Four upright posts guide the height adjustment of a labeling machine. They join a platform above the deck to a tie plate below it, and the three move together by 150 mm. All four posts are the same; 400 are needed a year.

Heights count from the deck's top:

- The platform's underside is 54 mm up at its lowest. Each post enters it by 3 mm in a Ø25 seat. Above the seat, 9 mm of plate remains, with a 9 mm hole on the post's axis.
- The tie plate is 8 mm thick, with the same hole. At the top of the travel it meets the ball bushings, which reach 51 mm below the deck's top.
- Two posts run in those linear ball bushings, bore 25. The other two pass through slit clamps, bore 25, that lock the height.
- Side load at the platform: 125 N on a post, with up to 196 mm free.

Balls roll on two of the four identical posts, so the surface must be hard: hardened shafting, ground and hard-chromed, and baked after plating. The bushings set the diameter at 25 mm, ground 0.05 under so that the posts also slide in the open clamps.

The length follows from the stack: 3 in the seat + 54 + 51 + 150 of travel = 258 mm. All four must agree closely, or the platform tilts when it is screwed down.

Taken as a cantilever, 125 N at 196 mm gives 24,500 N mm. Over a section modulus of 1,534 mm³ that is 16 MPa, and the end moves only about 0.08 mm.

Both ends are faced, chamfered by 1 mm to enter bushings and seats, and tapped M8, 18 mm deep. That takes a screw with up to two diameters of engagement through the 9 mm holes. With both ends alike, a post can't be fitted the wrong way round.

The part in CadQuery (millimetres):

```python
"""Lift post. z = 0 is its lower end, on the tie plate; the constants count heights from the floor, with the platform 30 above its lowest."""

import cadquery as cq

PITCH = {3: 0.5, 4: 0.7, 5: 0.8, 6: 1, 8: 1.25, 12: 1.75, 16: 2}
CORE = {3: 2.5, 4: 3.3, 5: 4.2, 6: 5, 8: 6.8, 12: 10.2, 16: 14}
LEAD_IN = 0.5
RUNNING = 0.05
CAB_H = 590
CAB_Z = 88
CAB_TOP = CAB_Z + CAB_H
DECK_T = 12
DECK_Z = CAB_TOP + DECK_T
POST_D = 25
POST_SEAT = 3
POST_THREAD = 18
BASE_Z = DECK_Z + 84
LIFT_UP = 120
BUSHING_L = 59
BUSHING_FLANGE_T = 8
TIE_Z = DECK_Z + BUSHING_FLANGE_T - BUSHING_L - LIFT_UP
POST_L = BASE_Z + POST_SEAT - TIE_Z


def tap(body, face, m, depth):
    return body.faces(face).workplane().cboreHole(CORE[m], m, depth, depth + 3 * PITCH[m])


d = POST_D
length = POST_L
thread = POST_THREAD
edge = 2 * LEAD_IN

shaft = (
    cq.Workplane("XY")
    .circle((d - RUNNING) / 2)
    .extrude(length)
    .edges("%CIRCLE")
    .chamfer(edge)
)
shaft = tap(shaft, "<Z", 8, thread)
shaft = tap(shaft, ">Z", 8, thread)

result = shaft
```
